The deck closes the top of a small tracked robot's hull and carries the user's boards, 150 g at most. Indoor use; 30,000 a year.

Datum: outer face z = 0, z into the hull; x aft from mid-length.
- Hull rim: 58.5 mm wide, at z = 9 from x = 91 to -56, then curving at R50 to the bow edge at x = -91, z = 23.5. The hull is gated on its right rim (y < 0) at x = 10, 4 mm wide; clear the vestige.
- Fixing points: bay floor at x = -38.8, y = 8 and x = -39.2, y = -8, both at z = 21.2, reached from the bay side; two cored bosses, 4 mm across at their ends, at x = 70, y = ±7.6, z = 28.
- M3 holes on a 10 mm grid with 4 mm free behind each. A gear case starts at z = 5.4.
- Close the hull's two wall slots at x = 81.5, up to the shaft bushes at z = 18.3; they narrow from 5.9 mm at the rim to 5.7 mm there.
- Back up a charging socket whose underside is at z = 8, x = 75 to 89.
- Six 1.1 mm leads leave at the bow and need strain relief.

At 30,000 a year, one ABS injection moulding can combine lid, pillars and cable anchor. The plate is 1.2 mm thick and the skirt 1.3 mm, drafted to draw from the core.

Two cored pillars reach the bay floor at z = 21.2 and take tapping screws from the bay. At the tail, two 4.2 mm wells carry the screw heads down to z = 26.8, so short 6 mm screws reach the bosses. A socket at the end of each well centres on its boss.

The grid gives 45 holes of 3.2 mm and eight slots of 20 mm between centres. Grid points within 7 mm of a pillar, a well, the socket's rib or the tie are left out, because a nut would not fit there.

Two tongues fill the wall slots up to z = 18.2, and a rib meets the socket at z = 8. The leads pass under a tie on a 6.6 mm wide bridge and leave through a 7 x 29 mm window in the bow slope.

The part in CadQuery (millimetres):

```python
"""Deck."""

from math import dist, radians, tan
import cadquery as cq

WALL, RIB, DRAFT, LEAST_DRAFT, LEAD_IN, INSIDE_R = 1.2, 1.0, 0.75, 0.6, 0.3, 0.3
SLOPE = tan(radians(DRAFT))
BELLY_Z = 41
SPONSON_Y = 29
BOW = (-91, 23.5)
TAIL = (91, 17)
RIM_Z, SHEER_X, SHEER_R = 9, -56, 50
BOW_WELL_Z = 19
TAIL_POSTS, TAIL_POST_Z = [(70, 7.6), (70, -7.6)], 28
CELL_Y = 8
FLOOR_Z = 24.3
FLOOR_WELLS = [(-38.8, CELL_Y), (-39.2, -CELL_Y)]
FLOOR_WELL_DEPTH = 2.1
FLOOR_PAD_Z = FLOOR_Z - FLOOR_WELL_DEPTH - RIB
RUN_PLAY = 0.25
SPROCKET = (81.5, 21)
GEAR_PLAY = 0.1
BUSH_D = 5.4
SPIGOT_H = 1
DECK_T, SKIRT_T, DECK_X0, DECK_NOSE = 1.2, 1.3, -72, (-90, 20)
GRID, GRID_X0, GRID_COLUMNS, GRID_YS, GRID_D, NUT_ROOM = 10, -60, 15, (-20, -10, 0, 10, 20), 3.2, 7  # M3 clearance on a 10 mm grid
DECK_SLOT_XS, DECK_SLOT_L = (-50, -10, 30, 70), 20
LEAD_WINDOW = (-76.5, 7, 29)
DECK_PILLAR_D, DECK_CORE_D = 4.6, 2.2
TONGUE_Y, TONGUE_T = 28.1, 1.6
HULL_GATE_X, HULL_GATE_W, GATE_RELIEF = 10, 4, 0.6  # the hull is gated on its right rim, and the deck's skirt clears the vestige
TIE_X = -66.5
TIE_W = 2.5
TIE_T = 1
BRIDGE_W = 6.6
BRIDGE_Z = 2.4
CLEAR_D = 2.2
BOSS_D = 4.4
WELL_D = 4.2
PILOT_DEPTH = 6.6
SMALL_PILOT_D = 1.25
JACK_X = 89.5
JACK_Z = 12.5
JACK_L = 14.2
JACK_W = 9


def turned(profile):
    """The solid of revolution of points (r, z)."""
    return cq.Workplane("XZ").polyline(profile).close().revolve(360, (0, 0), (0, 1))


def tail_wall_x(z):
    return TAIL[0] + (TAIL[1] - z) * SLOPE


def prism(plane, points, inset):
    """A long prism through the plane, with its outline set in by inset."""
    outline = cq.Workplane(plane).polyline(points).close()
    if inset:
        outline = outline.offset2D(-inset, "intersection")
    return outline.extrude(2 * TAIL[0], both=True)


def deck_side():
    """All that lies on the deck's side of the hull's rim, which sweeps up to the bow."""
    far = 3 * TAIL[0]
    return (
        cq.Workplane("XZ")
        .moveTo(*BOW)
        .radiusArc((SHEER_X, RIM_Z), -SHEER_R)
        .lineTo(far, RIM_Z)
        .lineTo(far, -far)
        .lineTo(-far, -far)
        .lineTo(-far, BOW[1])
        .close()
        .extrude(far, both=True)
    )


def deck_body(inset=0.0):
    """The lid as a solid that runs on past the hull's rim."""
    top = BELLY_Z
    lean = lambda z: (z - RIM_Z) * SLOPE
    side_view = [(DECK_X0, 0), (tail_wall_x(RIM_Z) + lean(0), 0), (tail_wall_x(RIM_Z) + lean(top), top),
                 (DECK_NOSE[0] - (top - DECK_NOSE[1]) * 0.1, top), DECK_NOSE]
    side = SPONSON_Y - inset * (SKIRT_T / DECK_T - 1)
    section = [(side + lean(0), 0), (side + lean(top), top), (-side - lean(top), top), (-side - lean(0), 0)]
    body = prism("XZ", side_view, inset).intersect(prism("YZ", section, inset))
    return body.edges().fillet(INSIDE_R) if inset else body


def deck_holes():
    """The grid of mounting holes, with long slots at the edges, clear of the pillars, the wells and the tied leads."""
    taken = [*FLOOR_WELLS, *TAIL_POSTS, (JACK_X - JACK_L / 2, 0), (TIE_X, 0)]
    slots = [(x, y) for x in DECK_SLOT_XS for y in (GRID_YS[0], GRID_YS[-1])]
    grid = [(GRID_X0 + GRID * k, y) for k in range(GRID_COLUMNS) for y in GRID_YS]
    holes = [p for p in grid if all(dist(p, q) > NUT_ROOM for q in taken)
             and not any(p[1] == y and abs(p[0] - x) <= DECK_SLOT_L / 2 for x, y in slots)]
    return (
        cq.Workplane()
        .pushPoints(slots)
        .slot2D(DECK_SLOT_L + GRID_D, GRID_D)
        .extrude(DECK_T)
        .pushPoints(holes)
        .circle(GRID_D / 2)
        .extrude(DECK_T)
    )


def gate_relief():
    """The shallow notch in the deck's right skirt, as a bar that runs out past it."""
    half = HULL_GATE_W / 2 + 3 * GATE_RELIEF
    foot = half - 2 * GATE_RELIEF
    return (
        cq.Workplane("XZ", origin=(HULL_GATE_X, 0, RIM_Z))
        .polyline([(-foot, -GATE_RELIEF), (foot, -GATE_RELIEF), (half, GATE_RELIEF), (-half, GATE_RELIEF)])
        .close()
        .extrude(2 * SPONSON_Y)
    )


def make_deck():
    deck = deck_body().cut(deck_body(DECK_T)).intersect(deck_side()).cut(gate_relief())

    # pillars for the two screws in the bay's floor
    pillar_r = (DECK_PILLAR_D - 0.6) / 2
    pillar = turned([(0, DECK_T / 2), (pillar_r + (FLOOR_PAD_Z - DECK_T / 2) * SLOPE, DECK_T / 2),
                     (pillar_r, FLOOR_PAD_Z), (0, FLOOR_PAD_Z)])
    core_r, core_z = (DECK_CORE_D + 0.3) / 2, FLOOR_PAD_Z - PILOT_DEPTH
    mouth = SMALL_PILOT_D / 2 + PILOT_DEPTH * tan(radians(LEAST_DRAFT))
    pilot = turned([(0, 0), (core_r, 0), (core_r - core_z * SLOPE, core_z), (SMALL_PILOT_D / 2, core_z),
                    (mouth, FLOOR_PAD_Z - LEAD_IN), (mouth + LEAD_IN * 0.7, FLOOR_PAD_Z), (0, FLOOR_PAD_Z)])
    for x, y in FLOOR_WELLS:
        deck = deck.union(pillar.translate((x, y, 0))).cut(pilot.translate((x, y, 0)))

    # wells for the two screws at the tail, each with a socket for the hull's boss
    post_r, post_top = WELL_D / 2 + RIB, TAIL_POST_Z + SPIGOT_H
    post = turned([(0, DECK_T / 2), (post_r + (post_top - DECK_T / 2) * SLOPE, DECK_T / 2),
                   (post_r, post_top), (0, post_top)])
    well_z, socket_r = TAIL_POST_Z - WALL, (BOSS_D - 0.2) / 2
    well = turned([(0, 0), (WELL_D / 2 + well_z * SLOPE, 0), (WELL_D / 2, well_z), (CLEAR_D / 2, well_z),
                   (CLEAR_D / 2, TAIL_POST_Z), (socket_r, TAIL_POST_Z), (socket_r, post_top), (0, post_top)])
    for x, y in TAIL_POSTS:
        deck = deck.union(post.translate((x, y, 0))).cut(well.translate((x, y, 0)))

    # the rib that holds the socket in its pocket
    rib_h = JACK_Z - JACK_W / 2 - DECK_T / 2
    rib = (
        cq.Workplane(origin=(JACK_X - JACK_L / 2, 0, DECK_T / 2))
        .rect(JACK_L / 2 + 2 * rib_h * SLOPE, RIB + 2 * rib_h * SLOPE)
        .extrude(rib_h, taper=DRAFT)
    )
    deck = deck.union(rib)

    # tongues that close the slots behind the sprockets
    for s in (1, -1):
        tongue = (
            cq.Workplane(origin=(SPROCKET[0], s * TONGUE_Y, DECK_T / 2))
            .rect(BUSH_D + 4 * GEAR_PLAY, TONGUE_T)
            .extrude(SPROCKET[1] - BUSH_D / 2 - GEAR_PLAY - DECK_T / 2, taper=LEAST_DRAFT)
        )
        deck = deck.union(tongue)

    # bridge for the cable tie, whose strap lies flush under it
    bridge = (
        cq.Workplane(origin=(TIE_X, 0, DECK_T))
        .rect(TIE_W + 3 * WALL, BRIDGE_W)
        .extrude(BRIDGE_Z - DECK_T)
    )
    strap = (
        cq.Workplane(origin=(TIE_X, 0, 0))
        .rect(TIE_W + 2 * RUN_PLAY, BRIDGE_W + 2 * (TIE_T + 2 * RUN_PLAY))
        .extrude(DECK_T)
    )
    deck = deck.union(bridge).cut(strap)

    deck = deck.cut(deck_holes())
    window = (
        cq.Workplane(origin=(LEAD_WINDOW[0], 0, 0))
        .rect(*LEAD_WINDOW[1:])
        .extrude(BOW_WELL_Z)
        .edges("|Z")
        .fillet(1.5)
    )
    return deck.cut(window)


result = make_deck()
```
